Each corner of a 1:8 crawler needs an upright that holds the top of its shock absorber above the frame rail. One design must serve all four corners.

Positions are from the rail's outer face (z = 0, outward), the shock's centreline (x = 0) and the floor (y up):

- Rail: two tapped M3 holes at x = ±21, y = 134.
- Shock: an 8 mm wide ball on a 2.9 mm screw at x = 0, y = 177, its centre at z = 13.9.
- Cross brace: takes the end of that screw, and bears on the plane z = 0.
- Electronics deck, at the front pair: 2.9 mm screws at x = ±10.5, y = 159, from outside.
- Load: 180 N upward at the ball, when the truck lands on one corner.
- Mud, water and knocks; 8,000 a year.

At 8,000 a year a moulded upright is the obvious route, and glass-filled nylon gives it stiffness in the wet. It is a flat plate with all features drawn along z, so a plain two-part tool makes it, with 2° of draft on the edge.

The outline narrows from 52 mm at the rail screws to 14 mm at the top, following the load down to its two feet. The plate is 4.4 mm thick. A pocket leaves a 2.2 mm web in the middle, where there is little to carry.

The ball's inner face lies at 13.9 − 4 = 9.9 mm, so a 5.5 mm boss on the plate forms the spacer. The load sits 11.7 mm off the plate's middle: 180 x 11.7 = 2,110 N mm. Across the shock hole that gives about 42 MPa even if the brace does nothing.

All five holes are 3.2 mm and symmetrical, so one piece fits every corner.

CAD program (build123d, mm):

```python
"""Shock tower. It lies on the rail with z = 0; x and y are along and up the truck."""

import math
from build123d import *

CLEAR_3 = 3.2
SIDES = (-1, 1)
Z = Vector(0, 0, 1)
CUT = Mode.SUBTRACT
TOWER_T = 4.4
TOWER_FOOT = 21
TOWER_HOLE_Z = 134
SHOCK_TOP_Z = 177
DECK_HOLE_Z = 159
SHOCK_BOSS = 5.5


def sin(degrees):
    return math.sin(math.radians(degrees))


def tan(degrees):
    return math.tan(math.radians(degrees))


def level(z):
    """The plane of (x, y) at z."""
    return Plane.XY.offset(z)


def bent(points, radii, closed=False):
    """The edges of a line through points, with its corners rounded."""
    edges, corners = [], []
    for k, (p, r) in enumerate(zip(points, radii)):
        if not r or not closed and k in (0, len(points) - 1):
            corners.append((p, None, p))
            continue
        a, b = (points[k - 1] - p).normalized(), (points[(k + 1) % len(points)] - p).normalized()
        half = a.get_angle(b) / 2
        corners.append((p + a * (r / tan(half)), p + (a + b).normalized() * (r / sin(half) - r), p + b * (r / tan(half))))
    for k, (start, middle, end) in enumerate(corners):
        if middle is not None:
            edges.append(Edge.make_three_point_arc(start, middle, end))
        following = corners[(k + 1) % len(corners)][0]
        if (closed or k + 1 < len(corners)) and (following - end).length > 1e-6:
            edges.append(Edge.make_line(end, following))
    return edges


def anticlockwise(corners):
    area = sum(a[0] * b[1] - b[0] * a[1] for a, b in zip(corners, [*corners[1:], corners[0]]))
    return list(corners) if area > 0 else list(corners)[::-1]


def outline(*corners):
    """A face through corners (u, v) or (u, v, radius)."""
    corners = anticlockwise(corners)
    return Face(Wire(bent([Vector(c[0], c[1]) for c in corners], [c[2] if len(c) > 2 else 0 for c in corners], True)))


def both_sides(half):
    """The corners of an outline that is symmetric in u, from those of one half."""
    return [*half, *((-c[0], *c[1:]) for c in half[::-1] if c[0])]


def prism(plane, face, height, draft=0):
    """The face, drawn on plane, extruded by height (backward if negative) and narrowing by draft."""
    solid = Solid.extrude_taper(face, Z * abs(height), draft) if draft else Solid.extrude(face, Z * abs(height))
    return (solid.mirror(Plane.XY) if height < 0 else solid).moved(plane.location)


def pad(plane, face, height, draft=0, mode=Mode.ADD):
    add(prism(plane, face, height, draft), mode=mode)


def pocket(plane, face, depth, draft=0):
    pad(plane, face, depth, draft, CUT)


def pin(at, way, d, length):
    return Solid.make_cylinder(d / 2, length, Plane(Vector(at), z_dir=Vector(way)))


def boss(at, way, d, length, draft=0):
    tip = d - 2 * length * tan(draft)
    add(Solid.make_cone(d / 2, tip / 2, length, Plane(Vector(at), z_dir=Vector(way))) if draft else pin(at, way, d, length))


def holes(places, way, d, depth):
    add([pin(at, way, d, depth) for at in places], mode=CUT)


with BuildPart() as tower:
    pad(Plane.XY, outline(*both_sides([(TOWER_FOOT + 5, TOWER_HOLE_Z - 6, 3), (TOWER_FOOT + 4.5, TOWER_HOLE_Z + 6, 6), (7, SHOCK_TOP_Z + 5.5, 5)])), TOWER_T, 2)
    pocket(level(TOWER_T), outline(*both_sides([(15, TOWER_HOLE_Z - 3, 2), (16.5, TOWER_HOLE_Z + 8, 2), (9.5, DECK_HOLE_Z - 4.5, 2)])), -2.2, 5)
    boss((0, SHOCK_TOP_Z, TOWER_T), Z, 6.4, SHOCK_BOSS, 10)
    holes([(0, SHOCK_TOP_Z, 0), *((s * TOWER_FOOT, TOWER_HOLE_Z, 0) for s in SIDES), *((s * 10.5, DECK_HOLE_Z, 0) for s in SIDES)], Z, CLEAR_3, TOWER_T + SHOCK_BOSS)

result = tower.part
```
